- Lines the hollow roll joint of a robot's forearm, so that hose and leads touch neither turning gears nor grease.
- Datum: rear face of the housing's bulkhead; distances run forward.
- Bulkhead: aluminium, 14 mm thick, hole 50 mm. The sleeve stands still in it and goes in from behind.
- Gear shaft round it: bore 51 mm, from 27 to 64, up to 3,250 rpm.
- Shaft seal for 50 mm, at 71 to 75, turning ±165° at up to 390 °/s.
- Forearm wall: bore 52 mm, from 79 to 94. The lining must reach its front.
- Inside: a 28 mm tube with a 7 mm lead on each side.
- 400 required each year.

The space is thin: the contents need 28 + 2 × 7 = 42 mm, and the gear shaft leaves 51. A bore of 46 mm gives the leads 2 mm to spare on each side. An outside of 49.9 mm clears the shaft by 0.55 mm. That leaves a wall of 1.95 mm, which turned 6061 holds easily.

The seat in the bulkhead is 50.08 mm over its 14 mm, a press fit. Behind it a 55 mm flange, 3 mm thick, stops the sleeve at the right depth. The front part is smaller than the hole, so it slides through before the press begins.

The seal's lip moves at 6.8 rad/s × 25 mm = 0.17 m/s. Bare aluminium would wear under it, so the sleeve is hard anodised, 25 µm. It ends 94 mm forward, flush with the forearm's wall.

The part in CadQuery (millimetres):

```python
"""Arm sleeve. Z = 0 is the rear face of the bulkhead and Z points to the rear, so distances forward are negative."""

import cadquery as cq

LEAD_IN = 0.5
BULKHEAD = -176
BULKHEAD_THICK = 14
SLEEVE_D = 50
SLEEVE_BORE = 46
ROOT_FACE = -255
ROOT_THICK = 15

FRONT = ROOT_FACE - ROOT_THICK - BULKHEAD
REAR = 3
BODY_R = (SLEEVE_D - 0.1) / 2
SEAT_R = (SLEEVE_D + 0.08) / 2
FLANGE_R = 55 / 2
BORE_R = SLEEVE_BORE / 2

# Half section (radius, z), with the ends and all outer corners chamfered, and a cone that leads onto the press seat
section = [
    (BODY_R - LEAD_IN, FRONT),
    (BODY_R, FRONT + LEAD_IN),
    (BODY_R, -BULKHEAD_THICK - 1),
    (SEAT_R, -BULKHEAD_THICK),
    (SEAT_R, 0),
    (FLANGE_R - LEAD_IN, 0),
    (FLANGE_R, LEAD_IN),
    (FLANGE_R, REAR - LEAD_IN),
    (FLANGE_R - LEAD_IN, REAR),
    (BORE_R + LEAD_IN, REAR),
    (BORE_R, REAR - LEAD_IN),
    (BORE_R, FRONT + LEAD_IN),
    (BORE_R + LEAD_IN, FRONT),
]

result = cq.Workplane("XZ").polyline(section).close().revolve(360, (0, 0), (0, 1))
```
